Design the upright swivel stem of a robot's front caster. Its lower end joins the caster fork's crown, a steel plate 5 mm thick with a 17.2 mm hole; heights count from the crown's top. A 6003 bearing (17 × 35 × 10 mm) has its lower face at 5 mm and a 6800 bearing (10 × 19 × 5 mm) at 134 mm, both in a head tube whose bore between them is 17 mm, but 31 mm for the first millimetre above the lower bearing. An M6 screw with a washer closes the stack from above. When the wheel hits a kerb, the stem takes 70 N m at the lower bearing. Forty are made a year.

The kerb's 70 N m sets the material. Just above the lower bearing the stem is 15.5 mm thick and still carries about 65 N m, which is 178 MPa, half the yield of S355. More thickness would soon rub in the 17 mm bore.

It is turned from bar, with both bearing seats in one chucking so that they run true. A 17 mm foot passes through the crown and stands out 4 mm below for the weld. A 22 mm collar, 5 mm high, rests on the crown and carries the lower bearing's inner ring, which is pressed on.

Near the top the stem narrows to 12.5 mm, so its shoulder touches only the small bearing's inner ring. The end stops 0.2 mm below that ring's top, so the screw's washer clamps the ring and not the stem. The M6 thread is 17 mm deep.

The model, in CadQuery:

```python
"""Stem."""

import cadquery as cq

FORK_T = 5
B6003 = (17, 22.8, 35, 10)
B6800 = (10, 12.9, 19, 5)
SEAT_TIGHT = 0.01  # on the diameter of the lower seat, where the ring is pressed on
STEM_COLLAR = 5
STEM_COLLAR_D = 22
STEM_D = 15.5
STEM_NECK = 12.5
STEM_TOP = 134
STEM_TAP = 17


def blind_tap(d, thread):
    """Half section of a tapped blind hole that goes down from z = 0."""
    core = (d - 1) / 2
    return [(0, 0), (d / 2, 0), (d / 2, -thread), (core, -thread), (core, -thread - 3), (0, -thread - 3 - 0.6 * core)]


STEM_END = STEM_TOP + B6800[3] - 0.2
STEM_FOOT = [(B6003[0] / 2 - 1, -FORK_T - 4), (B6003[0] / 2, -FORK_T - 3), (B6003[0] / 2, 0), (STEM_COLLAR_D / 2, 0)]
STEM_SEAT_R = (B6003[0] + SEAT_TIGHT) / 2
STEM_SHANK = [(STEM_COLLAR_D / 2, STEM_COLLAR), (STEM_SEAT_R, STEM_COLLAR), (STEM_SEAT_R, STEM_COLLAR + B6003[3]), (STEM_D / 2, STEM_COLLAR + B6003[3] + 5), (STEM_D / 2, STEM_TOP - 10),
              (STEM_NECK / 2, STEM_TOP - 4), (STEM_NECK / 2, STEM_TOP), (B6800[0] / 2, STEM_TOP), (B6800[0] / 2, STEM_END - 0.4), (B6800[0] / 2 - 0.4, STEM_END)]

stem = (
    cq.Workplane("XZ")
    .polyline([(0, STEM_FOOT[0][1]), *STEM_FOOT, *STEM_SHANK, (0, STEM_END)])
    .close()
    .revolve(360, (0, 0, 0), (0, 1, 0))
)
tap = (
    cq.Workplane("XZ", origin=(0, 0, STEM_END))
    .polyline(blind_tap(6, STEM_TAP))
    .close()
    .revolve(360, (0, 0, 0), (0, 1, 0))
)

result = stem.cut(tap)
```
